The rotor core of an eight-pole servo motor is a 50 mm stack of 100 identical sheets. It carries eight magnets and passes 14.3 N m at peak to the shaft, at up to 3,000 rpm.

The shaft's seat is 35.04 across. It has a keyway 6 wide whose floor lies 15 mm from the axis. The magnets have flat bases, 18.7 wide, 30 mm from the axis at every 45°, and curved backs at radius 34.5. They are bonded on, and a band wound on the magnets has its inside at radius 34.54. Each magnet must find its place without a fixture. The stator's sheet, in the same steel and thickness, has a 71 bore, whose middle is otherwise scrap. Yearly need: 1.2 million sheets.

The sheet can be stamped from the middle of the stator's strip before the stator's bore is cut, so it uses no strip of its own. It is therefore 0.5 mm M400-50A as well. Its corners lie at radius 33.6, which leaves nearly 2 mm of web inside the 71 bore and keeps them clear of the band.

The outline is an octagon with flats at 31. A seat 18.9 wide and about 1 mm deep is cut into each flat. Its floor at 29.95 leaves 0.05 for glue under the magnet, and the ridges between seats place the magnets sideways within 0.1 a side.

The bore is 35.12, a sliding fit with room for retaining compound. One tab, 5.9 wide, enters the keyway. It lines the sheets up and backs the glue: 14.3 N m at 17.5 mm is 817 N, shared by a hundred tabs.

The part in CadQuery (millimetres):

```python
"""Rotor lamination."""

import math

import cadquery as cq

SHEET_T = 0.5
BOND_PLAY = 0.08
POLES = 8
CORE_FLAT = 30
MAGNET_WIDTH = 18.7
MAGNET_SUNK = 1
GLUE_LINE = 0.05  # under each magnet
CORE_SEAT_D, TAB_WIDTH, TAB_DEPTH = 35, 6, 2.5
BALANCE_GRIP = 0.04

sheet = (
    cq.Workplane("XY")
    .transformed(rotate=(0, 0, 180 / POLES))
    .polygon(POLES, 2 * (CORE_FLAT + MAGNET_SUNK) / math.cos(math.pi / POLES))
    .circle((CORE_SEAT_D + BALANCE_GRIP + BOND_PLAY) / 2)
    .extrude(SHEET_T)
)

pockets = (
    cq.Workplane("XY")
    .polarArray(CORE_FLAT - GLUE_LINE + 2, 0, 360, POLES)
    .rect(4, MAGNET_WIDTH + 0.2)
    .extrude(SHEET_T)
)

tab = (
    cq.Workplane("XY")
    .center(0, CORE_SEAT_D / 2 + 0.3)
    .rect(TAB_WIDTH - 0.1, 2 * TAB_DEPTH)
    .extrude(SHEET_T)
    .edges("|Z")
    .fillet(0.5)
)

result = sheet.cut(pockets).union(tab)
```
